Two pumps of a pool cleaning robot push about 90 litres of water a minute each up through its crown, and this part lets the water out while it keeps fingers from the impellers: no opening may exceed 8 mm. It closes two fields in a curved top cover with a 2.5 mm wall. From the mode knob's axis, each field runs 7 to 82 mm rearward and 14.5 to 97.5 mm sideways, cut back to a radius of 30.5 mm round the axis; the part must stay clear of the knob's hole, 27 mm in radius, and of a 4.8 mm barb that comes through the cover 33 mm behind the axis. A thumb may press anywhere with 20 N, in chlorinated water and sun, and 20,000 are needed a year.

One frame serves both fields, so there is one piece to mould and align. It is ASA, injection moulded, which stands the sun and welds to a like cover.

The frame is 2 mm thick and follows the cover's underside. It laps about 4 mm behind the cover for the joint and shows 3 mm inside each field's edge. It is cut out to 28 mm radius round the knob and has an 8 mm hole for the barb.

Six bars a side, 8.2 mm wide at 13.2 mm pitch, leave gaps of 5.0 mm. They run fore and aft over a free span of 69 mm; the innermost is shorter. Each has a round back and is 4 mm deep in the middle. On a full bar a 20 N thumb gives 20 × 69/4 = 345 N mm on a section modulus of 13 mm³, so 26 MPa, against about 45 at yield.

The innermost bar's front end is hollowed to 31.5 mm radius round the knob's axis, so that it laps the frame by 1.7 mm across its full width and still clears the cover by 1 mm. A square end there would meet the frame only at one corner, over about 1.9 by 1.2 mm. Should that crack, the bar would stand out 53 mm from its rear end, and a thumb on its tip would give 20 × 53 = 1,060 N mm, so 82 MPa: it would break and bare the impeller. The hollowed end is sunk 1.2 mm into the frame, so a thumb on it shears 8.2 × 1.2 = 9.8 mm², at 2 MPa. Its lap is the shortest of all the bars' ends, so it must be tested there.

The part in CadQuery (millimetres):

```python
"""Grille. Both outlet fields on one frame, which lies against the top cover from below.
x points rearward and z up; the mode knob's axis stands at x = -94, y = 0."""

import math
import cadquery as cq

WALL = 2.5
RAKE = 0.07
BOW = 900
DOME_ROWS = [(174, -158, 161.5, 126.4, 52, 34), (187.5, -151.5, 160.5, 117, 54, 36), (201, -115, 72, 119, 56, 52), (203, -32, 10, 24, 14, 14)]    # the control rows of a Bezier curve
GRILLE_X, GRILLE_Y, SLATS, SLAT_Y, SLAT_PITCH, SLAT_W = (-87, -12), (14.5, 97.5), 6, 23, 13.2, 8.2
KNOB_X = -94
KNOB_R = 26
TETHER_X = -61


def tan(degrees):
    return math.tan(math.radians(degrees))


def ring(level, x0, x1, half, r0, r1):
    """An outline seen from above: front and rear bowed, sides straight, corners round. It lies at `level` at x = 0 and falls by `RAKE`."""
    cos = 1 / math.hypot(1, RAKE)
    front, rear = x0 / cos, x1 / cos
    corners = []
    for tip, r, way in ((front, r0, 1), (rear, r1, -1)):
        spread = math.asin((half - r) / (BOW - r))
        cx = tip + way * (BOW - (BOW - r) * math.cos(spread))
        corners.append([(cx - way * r * math.cos(t), half - r + r * math.sin(t)) for t in (spread, spread / 2 + math.pi / 4, math.pi / 2)])
    (a, b, c), (d, e, f) = corners
    flip = lambda p: (p[0], -p[1])
    return (
        cq.Workplane(cq.Plane(origin=(0, 0, level), xDir=(1, 0, -RAKE), normal=(RAKE, 0, 1)))
        .moveTo(*flip(a))
        .threePointArc((front, 0), a)
        .threePointArc(b, c)
        .lineTo(*f)
        .threePointArc(e, d)
        .threePointArc((rear, 0), flip(d))
        .threePointArc(flip(e), flip(f))
        .lineTo(*flip(c))
        .threePointArc(flip(b), flip(a))
        .close()
        .val()
    )


def dome(depth=0.0):
    """The curved crown that the top cover is part of, `depth` under its skin."""
    bezier = lambda t: [(1 - t) ** 3 * a + 3 * t * (1 - t) ** 2 * b + 3 * t * t * (1 - t) * c + t ** 3 * d for a, b, c, d in zip(*DOME_ROWS)]
    rings = []
    for i in range(11):
        row, low, high = (bezier(i / 10 + d) for d in (0, -0.01, 0.01))
        lean = [math.atan2(high[0] - low[0], abs(high[k] - low[k])) for k in (1, 2, 3)]
        x0, x1, half = (depth * math.sin(a) for a in lean)
        rings.append(ring(row[0] - depth * math.cos(lean[2]), row[1] + (x0 + half) / 2, row[2] - (x1 + half) / 2, row[3] - half, row[4] - half, row[5] - half))
    return cq.Solid.makeLoft(rings)


CROWN = dome()


def dome_z(x, y):
    line = cq.Edge.makeLine(cq.Vector(x, y, 100), cq.Vector(x, y, 300))
    return max(vertex.Center().z for vertex in line.intersect(CROWN).Vertices())


def peg(at, diameter, length, draft=0.75):
    """A round core pin that narrows upward."""
    return cq.Solid.makeCone(diameter / 2, diameter / 2 - length * tan(draft), length, cq.Vector(*at))


def pad(x0, x1, y0, y1, z0, z1, r, draft=1.0):
    """A block with round corners that narrows from z0 to z1."""
    wires = []
    for z, less in ((z0, 0), (z1, abs(z1 - z0) * tan(draft))):
        a, b, c, d = min(x0, x1) + less, max(x0, x1) - less, min(y0, y1) + less, max(y0, y1) - less
        wire = cq.Wire.makePolygon([cq.Vector(*p) for p in ((a, c, z), (b, c, z), (b, d, z), (a, d, z))], close=True)
        wires.append(wire.fillet2D(max(r - less, 0.3), wire.Vertices()))
    return cq.Workplane(obj=cq.Solid.makeLoft(wires, True))


def grille_field(way, more=0.0):
    return pad(
        GRILLE_X[0] - more, GRILLE_X[1] + more, way * (GRILLE_Y[0] - more), way * (GRILLE_Y[1] + more), 215, 180, max(7 + more, 1), 0.75
    ).cut(peg((KNOB_X, 0, 180), 2 * (KNOB_R + 4.5 - more), 36))


def slat(y):
    """A round-backed bar that follows the crown. The innermost ends in a hollow round the knob, so that it laps the frame across its full width."""
    start, end, half, sections = GRILLE_X[0] + 1, GRILLE_X[1] - 1, SLAT_W / 2, []
    for i in range(6):
        x = start + (end - start) * i / 5
        top, fall = dome_z(x, y) + 0.3, (dome_z(x, y + half) - dome_z(x, y - half)) / SLAT_W
        at = lambda u, down: (u, fall * u - down)
        sections.append(
            cq.Workplane("YZ", origin=(x, y, top))
            .moveTo(*at(-half + 0.1, 1.9))
            .threePointArc(at(0, 0), at(half - 0.1, 1.9))
            .lineTo(*at(half, 4))
            .lineTo(*at(-half, 4))
            .close()
            .val()
        )
    hollow = cq.Workplane("XY", origin=(KNOB_X, 0, 180)).circle(KNOB_R + 5.5).extrude(36)
    return cq.Workplane(obj=cq.Solid.makeLoft(sections)).cut(hollow)


outline = pad(GRILLE_X[0] - 4, GRILLE_X[1] + 3.5, -GRILLE_Y[1] - 4, GRILLE_Y[1] + 4, 180, 215, 9, 0.75)
grille = cq.Workplane(obj=dome(WALL + 0.05)).cut(dome(WALL + 2.05)).intersect(outline)
for way in (-1, 1):
    grille = grille.cut(grille_field(way, -3))
grille = grille.cut(peg((KNOB_X, 0, 180), 2 * KNOB_R + 4, 36)).cut(peg((TETHER_X, 0, 180), 8, 36))

for i in range(SLATS):
    for way in (-1, 1):
        grille = grille.union(slat(way * (SLAT_Y + i * SLAT_PITCH)))

result = grille
```
